This plate carries the heat of two power semiconductors into a heat sink and takes the reaction of their clamp; 30,000 are needed a year. From the centre of its cooling face, the sink offers 92 x 50 mm and M5 screws at (±40, ±19); ceramic discs 34 mm across and 1.5 mm thick rest at (±19, 0) with undersides at z = 9, each passing 320 W over a 30 mm circle and 5.7 kN, while live straps cross at z = 10.5 and need 2 mm of gap below them and 3 mm of surface path round the ceramic's rim. Six M4 x 30 socket screws come up from below at (±28, ±18.5) and (0, ±13) into a plate whose top is at z = 34.3, and two M3 x 8 screws hold 3.5 mm housing ears at (-8, 19.4) and (8, -19.4) without opening a leak; the straight drop through the metal may be 12 K, and the cooling face must stay flat within 0.05 mm.

The 12 K limit picks the metal. Through 9 mm under a 30 mm circle, copper drops about 10 K at 320 W; aluminium would drop about twice that. The plate is sawn from drawn bar and milled, then nickel-plated.

Most of it is 8 mm thick, which leaves 2.5 mm under the live straps. Two round beds, 30 mm across and 1 mm high, lift the ceramics to z = 9. Each ceramic overhangs its bed by 2 mm, and with its 1.5 mm rim that makes 3.5 mm of surface path. The beds match the heated circle, so no heat has to flow inward to reach them.

The M4 heads sit in counterbores 4.4 mm deep. That hides a 4 mm head by 0.4 mm and brings the screw's end level with the top of the upper plate. The M3 holes are blind, drilled 6.3 mm deep at full diameter. The point of a 2.5 mm drill, which the model leaves out, goes about 0.75 mm further, so about 0.95 mm of copper seals them. Flatness under the clamp is still to be tested.

The model, in OpenSCAD:

```openscad
// Baseplate.

$fn = 96;
eps = 0.01;

BASE_L = 92;
BASE_W = 50;
BASE_T = 8;
BASE_CORNER = 0.8;
BASE_EDGE = 0.3;
FIX_X = 80;  // for M5 screws with washers
FIX_Y = 38;
FIX_D = 6.5;
BED_D = 30;  // a raised bed, which the ceramic overhangs: 3.5 of creepage round its rim
BED_H = 1;
EAR_X = 8;
EAR_Y = 19.4;
EARS = [[-EAR_X, EAR_Y], [EAR_X, -EAR_Y]];
PAN_D = 3;
PAN_PITCH = 0.5;
PAN_TAPPED = 5.5;
PAN_DRILLED = 6.3;
STACK_X = 19;
SCREW_X = 28;
SCREW_Y = 18.5;
MIDDLE_Y = 13;
SCREW_HOLE = 4.3;
SINK_D = 7.5;
SINK_DEEP = 4.4;
SCREWS = [
    for (side = [1, -1], p = [[-SCREW_X, SCREW_Y], [0, MIDDLE_Y], [SCREW_X, SCREW_Y]])
        side * p
];

module outline() {
    hull() {
        square([BASE_L - 2 * BASE_CORNER, BASE_W], center = true);
        square([BASE_L, BASE_W - 2 * BASE_CORNER], center = true);
    }
}

module plate() {
    hull() {
        linear_extrude(BASE_T - BASE_EDGE) outline();
        linear_extrude(BASE_T) offset(delta = -BASE_EDGE) outline();
    }
}

// A hole down from z = 0, with a chamfered mouth
module chamfered_hole(d, depth) {
    translate([0, 0, -depth])
        cylinder(d = d, h = depth + eps);
    translate([0, 0, -BASE_EDGE])
        cylinder(r1 = d / 2, r2 = d / 2 + BASE_EDGE + eps, h = BASE_EDGE + eps);
}

difference() {
    union() {
        plate();
        for (x = [-STACK_X, STACK_X])
            translate([x, 0, BASE_T - eps])
                cylinder(d = BED_D, h = BED_H + eps);
    }

    for (x = [-FIX_X / 2, FIX_X / 2], y = [-FIX_Y / 2, FIX_Y / 2])
        translate([x, y, BASE_T])
            chamfered_hole(FIX_D, BASE_T + eps);

    for (p = EARS)  // M3
        translate([p.x, p.y, BASE_T]) {
            chamfered_hole(PAN_D, PAN_TAPPED);
            translate([0, 0, -PAN_DRILLED])
                cylinder(d = PAN_D - PAN_PITCH, h = PAN_DRILLED + eps);
        }

    for (p = SCREWS)
        translate([p.x, p.y, -eps]) {
            cylinder(d = SCREW_HOLE, h = BASE_T + 2 * eps);
            cylinder(d = SINK_D, h = SINK_DEEP + eps);
        }
}
```
